A trolley's flanged steel wheels roll on this part, which lies on top of a steel rail section 50 mm wide and 4,150 mm long. From the rail's centre line, the wheel's flange begins 12.5 mm to one side and hangs 8 mm below the tread; the tread is 80 mm in diameter and carries 1.1 kN. At both ends the track is docked to another rail 20 mm wide, and the surfaces must run on. A removable stop is held at each end by two M8 screws, 12 and 34 mm from the end, which reach 9 mm down from the running surface. Two are needed a year, for dry indoor use.

The width follows from the rail that it docks to: 20 mm, which leaves 2.5 mm between its edge and the wheel's flange. The height is ours to choose. At 10 mm the flange, which hangs down 8 mm, clears the rail section by 2 mm, and the stop's screws find their 9 mm of thread.

A mild steel flat bar of 20 × 10 mm is a stock size, so it is only sawn to 4,150 mm, then drilled and tapped M8 right through at both ends. It welds readily to the rail.

Under 1.1 kN an 80 mm steel wheel presses on a 20 mm line with about 220 MPa at the peak. Mild steel bears that in rolling contact without yielding. The strip stays unpainted, as the wheels would roll the paint off.

The part in build123d (millimetres):

```python
"""Running strip."""

from collections import defaultdict, namedtuple
from build123d import *

UP = (Align.CENTER, Align.CENTER, Align.MIN)
PITCH = {3: 0.5, 4: 0.7, 5: 0.8, 6: 1, 8: 1.25, 10: 1, 12: 1.75, 16: 2}
Bore = namedtuple("Bore", "kind at along d depth blind pitch")


def holes(kind, d, depth, points, z=0, along=(0, 0, -1), blind=False, pitch=None):
    """Holes that are drilled, reamed, tapped or spot-faced ("flat") from these points."""
    return [Bore(kind, (*p, z)[:3], along, d, depth, blind, pitch or PITCH.get(d)) for p in points]


def both(*values):
    return sorted({side * v for v in values for side in (-1, 1)})


RAIL_L = 4150
STRIP_W, STRIP_H = 20, 10
STOP = (60, STRIP_W, 60)
STOP_SCREWS = [(x, 0) for x in (-4, 18)]
STOP_Y = both((RAIL_L - STOP[0]) / 2)
STRIP_HOLES = holes("tap", 8, STRIP_H, [(y, 0) for x, _ in STOP_SCREWS for y in both(STOP_Y[1] + x)], STRIP_H / 2)


def cut_holes(bores):
    """Cuts the holes in the piece being built; a blind thread is drilled three pitches deeper."""
    kinds = defaultdict(list)
    for h in bores:
        kinds[h.d, h.depth].append(Plane(h.at, z_dir=h.along))
        if h.kind == "tap" and h.blind:
            kinds[h.d - h.pitch, h.depth + 3 * h.pitch].append(Plane(h.at, z_dir=h.along))
    for (d, depth), mouths in kinds.items():
        with Locations(*mouths):
            Cylinder(d / 2, depth, align=UP, mode=Mode.SUBTRACT)


with BuildPart() as strip:
    Box(RAIL_L, STRIP_W, STRIP_H)
    cut_holes(STRIP_HOLES)

result = strip.part
```
